We need an anchor for the aramid yarn of one fibre leg. The yarn is spread over its tail and squeezed there by a crimped sleeve; the other end sits in a moulded plastic body.

Taking the post's front face as zero: plastic surrounds it as far as 10.3 mm, and for part of that length is only 3.5 mm square outside. The crimp acts from 10.7 to 15.1 mm, and the sleeve has a 2.9 mm bore before crimping. A spring, 1.45 mm inside and 2.15 mm outside, presses on the front face. A 1.25 mm tube carrying the fibre slides through the middle.

The yarn pulls back with 35 N and the spring adds 5.5 N. The post must not creep or collapse under the crimp. 800,000 a year, loaded into the mould by the thousand.

Brass C360 holds its shape under a crimp. It is sold as rod and takes cold drawing poorly, so the post is turned from rod and drilled through, which this free-cutting brass makes easy. The 1.5 mm bore clears the sliding tube by 0.125 mm a side. The 2.5 mm outside leaves 0.5 mm of plastic at the flats of the 3.5 mm neck, and 0.2 mm a side for yarn inside the uncrimped sleeve.

The front face is the spring's seat. A 0.1 mm chamfer still leaves it flat out to 2.3 mm, wider than the spring.

A groove 1 mm wide and 0.15 mm deep runs round the middle and fills with plastic. Its shoulder has 1.11 mm², so 40.5 N gives 37 MPa even without help from the knurl. The post is 15.3 mm long and knurled near both ends (drawn plain): one knurl keys into the plastic, the other holds the yarn. Both ends are alike, so it can be loaded either way round.

CAD program (CadQuery, mm):

```python
"""Crimp post. Its front face, the brief's zero, lies at x = 12.7, and the tail points along +x."""

import cadquery as cq

FLANGE_END = 5.3
SPRING_L = 7.4
POST_X, POST_END, POST_D, POST_BORE, POST_CHAMFER = FLANGE_END + SPRING_L, 28.0, 2.5, 1.5, 0.1  # its front end is the spring's seat
POST_MIDDLE, RING_D, RING_W = (POST_X + POST_END) / 2, 2.2, 1.0


def tube(start, length, d, wall):
    return (
        cq.Workplane("YZ", origin=(start, 0, 0))
        .circle(d / 2)
        .circle(d / 2 - wall)
        .extrude(length)
    )


# The knurls are drawn plain
post = (
    tube(POST_X, POST_END - POST_X, POST_D, (POST_D - POST_BORE) / 2)
    .faces("<X or >X")
    .edges(cq.selectors.RadiusNthSelector(-1))
    .chamfer(POST_CHAMFER)
    .cut(tube(POST_MIDDLE - RING_W / 2, RING_W, POST_D, (POST_D - RING_D) / 2))
)

result = post
```
